- Job: keep slack turns of wire rope from springing off the drum of a hand cable hoist, on the frame's open side away from the rope.
- Datum: drum axis; angles anticlockwise from the side where the rope leaves; z along the axis.
- Drum: barrel radius 18.5 mm between flanges at z = -26 and z = 13.5. The flange faces open outward at 2° each and end at radius 48.5 mm.
- Rope: 5.6 mm; a full drum reaches radius 33.8 mm.
- Cover at least 115° to 235°.
- Mount: a lip on the frame at 123°, with a concave seat of radius 45.5 mm and a radial M5 thread at z = -6.25.
- During assembly a 12 mm anvil must reach the barrel radially at 204°, z = -8.
- Load: only the push of loose rope. Rain and mud; not painted after fitting.
- 5,000 a year.

The shield has to stand between the flanges, clear of a full drum, and leave no gap beside it that 5.6 mm rope can enter.

- **Strip:** 1.5 mm stainless 304, laser cut and rolled. It needs no coating that rope could rub off.
- **Radius:** 44 mm inside, so its outside fits the 45.5 mm seat. That is 10 mm clear of the full drum and 3 mm inside the flange rims.
- **Width:** 36.5 mm. The flanges are 41.3 mm apart at that radius, which leaves 2.4 mm each side, less than half a rope.
- **Arc:** 130°, from 112° to 242°, which covers the open side with a little over at each end.
- **Holes:** 5.5 mm for the M5 screw, 11° in from the end, so 8.6 mm of strip remains beyond its centre. A 16 mm hole at 204° passes the 12 mm anvil with 2 mm all round.

The part in FreeCAD (millimetres):

```python
"""Rope shield, about the drum's axis, with z as in the brief.

It is drawn from 0°; on the hoist it is turned by 112°, so the solid's angles are 112° less than the brief's, which LIP_ANGLE and ANVIL_ANGLE keep."""

import math
import FreeCAD as App
import Part
from FreeCAD import Vector

LIP_ANGLE = 123
TEETH = 15
PITCH = 360 / TEETH
ROPE_D = 5.6
TURNS = 7
BARREL_NEAR = 13.5
BARREL_FAR = BARREL_NEAR - TURNS * ROPE_D - 0.3  # leaves the far flange thick enough for the thrust of the turns
DRUM_PIN_Z = -8
SHIELD_R, SHIELD_T, SHIELD_W = 44, 1.5, 36.5  # between the flanges; keeps slack turns on the drum
SHIELD_Z = (BARREL_NEAR + BARREL_FAR) / 2
SHIELD_FROM = 112
SHIELD_ARC = 130
DRUM_POSE = PITCH  # the drum is turned by one ratchet tooth while it is pinned to its shaft, so that the anvil passes below the yoke that carries the handle
ANVIL_HOLE, ANVIL_ANGLE = 16, 180 + DRUM_POSE  # in the shield: an anvil backs the barrel while its pin is pressed


def polar(r, angle):
    return r * math.cos(math.radians(angle)), r * math.sin(math.radians(angle))


def radial_pin(diameter, angle, z):
    """A cylinder from the drum's axis out through the shield."""
    return Part.makeCylinder(diameter / 2, SHIELD_R + 2 * SHIELD_T, Vector(0, 0, z), Vector(*polar(1, angle), 0))


z0, z1 = SHIELD_Z - SHIELD_W / 2, SHIELD_Z + SHIELD_W / 2
section = Part.Face(Part.makePolygon([
    Vector(SHIELD_R, 0, z0),
    Vector(SHIELD_R + SHIELD_T, 0, z0),
    Vector(SHIELD_R + SHIELD_T, 0, z1),
    Vector(SHIELD_R, 0, z1),
    Vector(SHIELD_R, 0, z0),
]))
shield = section.revolve(Vector(0, 0, 0), Vector(0, 0, 1), SHIELD_ARC)
shield = shield.cut(radial_pin(5.5, LIP_ANGLE - SHIELD_FROM, SHIELD_Z))
shield = shield.cut(radial_pin(ANVIL_HOLE, ANVIL_ANGLE - SHIELD_FROM, DRUM_PIN_Z))

result = shield
Part.show(result)
```
